Design the shaft that carries a front wheel of a skid-steered robot and takes the drive. From the hull's outer side, outward positive, it meets a gearbox's hollow output (−144 to −62), a chain sprocket (−55 to −27), a loose ring up to −9, two 6205 bearings (−9 to 6 and 24 to 39) with a ring between, a seal for a 35 mm land (45 to 52) and a wheel hub (54 to 96). All bores are 25 mm; gearbox, sprocket and hub have 8 mm keyways. The shaft must go in from outside, after the bearings. Peak torque is 75 N m; the chain, at −29.7, can take it all and then pulls with 2.5 kN. The wheel, 67 mm out and 165 mm in radius, brings 441 N of weight and 310 N sideways at the ground. It sees rain and mud. 120 a year.

Going in from outside allows one large step only: a 35 mm collar from 39 to 54 mm, which stops against the outer bearing and is the seal's land. Its 1.5 mm chamfer leads the lip on and leaves a 32 mm face for the bearing. Inboard, the shaft is 25.01 mm for the bearings, with a circlip groove behind the sprocket.

Three keyways, 25 mm long and 4 mm deep, lie in one line. The outer end stops 0.5 mm inside the hub and is tapped M10, so an end washer clamps the hub and not the shaft.

The hub's keyway is the weak section. Taken as a 21 mm core, it sees (441 × 4.5 + 310 × 165) / 909 = 58 MPa in bending and 41 MPa in torsion, about 92 MPa together. The chain's bending stresses the shaft less: 2,500 × 28 / 1,534 = 46 MPa. C45 bears that. It is turned from bar.

The part in CadQuery (millimetres):

```python
"""Drive axle."""

import cadquery as cq

SHAFT_FIT = 0.01
SPROCKET_L = 28
AXLE_D = 25
AXLE_COLLAR = 35
AXLE_BEARING_W = 15
SPACER_L = 18
COLLAR_LEAD = 1.5  # leaves a face of 32 for the inner ring, and leads the seal's lip on
INNER_BEARING = -9
OUTER_BEARING = INNER_BEARING + AXLE_BEARING_W + SPACER_L
COLLAR_AT, SPROCKET_FACE = OUTER_BEARING + AXLE_BEARING_W, INNER_BEARING - SPACER_L
CLIP_AT = SPROCKET_FACE - SPROCKET_L
HUB_FROM = 54
HUB_TO = 96
KEY_W = 8
KEY_H = 7
KEY_L = 25
KEY_DEEP = 4
IDLE_KEYS = ((HUB_FROM + HUB_TO) / 2, SPROCKET_FACE - SPROCKET_L / 2)
DRIVE_KEYS = (*IDLE_KEYS, -90)
DRIVE_END = -110

r, tight, groove, nose = AXLE_D / 2, (AXLE_D + SHAFT_FIT) / 2, 11.95, HUB_TO - 0.5  # DIN 471 25 x 1.2
collar = AXLE_COLLAR / 2

# Half section (r, z), with its chamfers
axle_section = [
    (0, DRIVE_END),
    (tight - 1, DRIVE_END),
    (tight, DRIVE_END + 1),
    (tight, CLIP_AT - 1.3),
    (groove, CLIP_AT - 1.3),
    (groove, CLIP_AT),
    (tight, CLIP_AT),
    (tight, COLLAR_AT),
    (collar - COLLAR_LEAD, COLLAR_AT),
    (collar, COLLAR_AT + COLLAR_LEAD),
    (collar, HUB_FROM - 0.3),
    (collar - 0.3, HUB_FROM),
    (r, HUB_FROM),
    (r, nose - 1),
    (r - 1, nose),
    (5, nose),
    (5, nose - 28),
    (0, nose - 28),
]

axle = cq.Workplane("XZ").polyline(axle_section).close().revolve(360, (0, 0, 0), (0, 1, 0))

# Keyways, lengthwise along the axle
keyways = (
    cq.Workplane(cq.Plane(origin=(AXLE_D / 2 - KEY_DEEP, 0, 0), xDir=(0, 0, 1), normal=(1, 0, 0)))
    .pushPoints([(at, 0) for at in DRIVE_KEYS])
    .slot2D(KEY_L, KEY_W)
    .extrude(KEY_H)
)

result = axle.cut(keyways)
```
